A robot's drive wheel is pressed to the floor by a spring, through a hinged arm. This piece is the body of that arm. Datum: the wheel's axis, on the gearbox's mounting face; y rearward, z up.

- Gearbox: pilot 60 in diameter and 3 high, four M6 threads on a 70 circle at 45 degrees.
- Hinge: a steel tube 44 in diameter passes through at y = 200, z = 0, parallel to the wheel's axis.
- Spring seat: a steel tab 56 long and 8 thick, centred at y = -185, underside at z = 25, joins the inner face.
- Loads at the top of the travel: 1,800 N up at the tyre, 47 outboard of the mounting face; 950 N down at the spring, 32 inboard.
- Nothing lower than 60 under the axis.
- Wet floors; 200 a year, for left and right.

The loads lie on opposite sides of the arm, so twist governs it. Tyre and spring together give about 111 N m. The arm is about 78 mm high between wheel and hinge. There a 10 mm plate sees about 47 MPa in shear and twists about half a degree. At 6 mm it would twist by 2 degrees, and the wheel would lean.

So it is one flat 10 mm plate of S235, laser-cut, with corners of 15 mm radius. Being flat, it serves left and right alike. It reaches 35 mm past the hinge's centre and 35 past the spring's, which leaves room for the welds of tube and tab. Its lower edge is 45 mm under the axis.

The 44.3 mm hinge hole lets the tube slip in for welding. The gearbox sits in a 60.5 mm hole. Its four 6.6 mm screw holes are drilled after welding, when the plate has finished moving. The arm is then painted, since bare S235 would rust on wet floors.

CAD program (FreeCAD, mm):

```python
"""Swing plate. From the wheel's axis, x runs rearward and y up: the brief's y and z. z runs through the thickness."""

import math
import FreeCAD as App
import Part
from FreeCAD import Vector

HEAVY = 10
WHEEL_D = 250
PIVOT_Y = 200
AXIS_Z = WHEEL_D / 2
SWING_TUBE_D = 44
SPRING_Y = -185
TAB_Z = 150
GEARBOX_PILOT = 60
GEARBOX_PCD = 70
CLEAR = {2: 2.4, 2.5: 2.9, 3: 3.4, 4: 4.5, 5: 5.5, 6: 6.6, 8: 9, 10: 11, 14: 15.5}
ORIGIN = [(0, 0)]


def ring_of(d, count, start=0):
    return [(d / 2 * math.cos(a), d / 2 * math.sin(a)) for a in (math.radians(start + 360 * k / count) for k in range(count))]


def rod(d, z0, z1, at=ORIGIN):
    return [Part.makeCylinder(d / 2, abs(z1 - z0), Vector(x, y, min(z0, z1))) for x, y in at]


def rounded_polygon(points, r):
    points = [Vector(x, y, 0) for x, y in points]
    arcs = []
    for i, p in enumerate(points):
        u = (points[i - 1] - p).normalize()
        v = (points[(i + 1) % len(points)] - p).normalize()
        half = u.getAngle(v) / 2
        t = r / math.tan(half)
        middle = p + (u + v).normalize() * (r / math.sin(half) - r)
        arcs.append((p + u * t, middle, p + v * t))
    edges = []
    for i, (start, middle, end) in enumerate(arcs):
        edges.append(Part.LineSegment(arcs[i - 1][2], start).toShape())
        edges.append(Part.Arc(start, middle, end).toShape())
    return Part.Face(Part.Wire(edges))


GEARBOX_SCREWS = ring_of(GEARBOX_PCD, 4, 45)

tab = TAB_Z - AXIS_Z
profile = rounded_polygon(
    [(PIVOT_Y + 35, -35), (PIVOT_Y + 35, 35), (0, 48), (SPRING_Y - 35, 48), (SPRING_Y - 35, tab - 20), (-45, -45), (45, -45)],
    15,
)
plate = profile.extrude(Vector(0, 0, HEAVY))

bores = rod(GEARBOX_PILOT + 0.5, 0, HEAVY)
bores += rod(CLEAR[6], 0, HEAVY, GEARBOX_SCREWS)
bores += rod(SWING_TUBE_D + 0.3, 0, HEAVY, [(PIVOT_Y, 0)])
for bore in bores:
    plate = plate.cut(bore)

result = plate
Part.show(result)
```
